Battery packs stand between plastic racks that are threaded on four M6 rods. This part sits on a rod between two neighbouring racks and sets their distance. A vehicle has 16 of them, so we need 32 a year.

Each pack is 91 mm long. It stands in pockets 11 mm deep in the racks' facing sides, with a foam pad 4 mm thick at each end. When the stack is closed, each pad must be squeezed to 2.75 mm.

The nearest cells lie 10 mm from the rod's axis. Nuts on the rod clamp the stack with about 500 N. The racks are ABS and must not be dented. Dry air inside a sealed case.

Length is what matters here. From pocket floor to pocket floor there must be 91 + 2 x 2.75 = 96.5 mm. Less two pockets of 11 mm, the racks' faces stand 74.5 mm apart, and that is the spacer's length.

Tube of 10 mm with a 1.5 mm wall slips over the M6 rod with 0.5 mm of clearance all round, and its 5 mm radius stays well away from the cells. Its end face is 40 mm², so 500 N presses on the ABS with 12.5 MPa, which it bears.

6061-T6 tube is light and a stock size. Each piece is only sawn to length and needs no other feature. The pads' squeeze then follows from the saw's stop and not from how hard someone turns the nuts.

The model, in build123d:

```python
"""Rack spacer."""

from build123d import *

CELL_L = 91
PAD_GAP = 2.75
RACK_T = 25
RACK_WEB = 3
POST_D = 10
POST_WALL = 1.5
RACK_SPACER_L = CELL_L + 2 * PAD_GAP + RACK_WEB - RACK_T
UP = (Align.CENTER, Align.CENTER, Align.MIN)
bore = POST_D - 2 * POST_WALL
d = POST_D
length = RACK_SPACER_L

with BuildPart() as part:
    Cylinder(d / 2, length, align=UP)
    Cylinder(bore / 2, length, align=UP, mode=Mode.SUBTRACT)

result = part.part
```
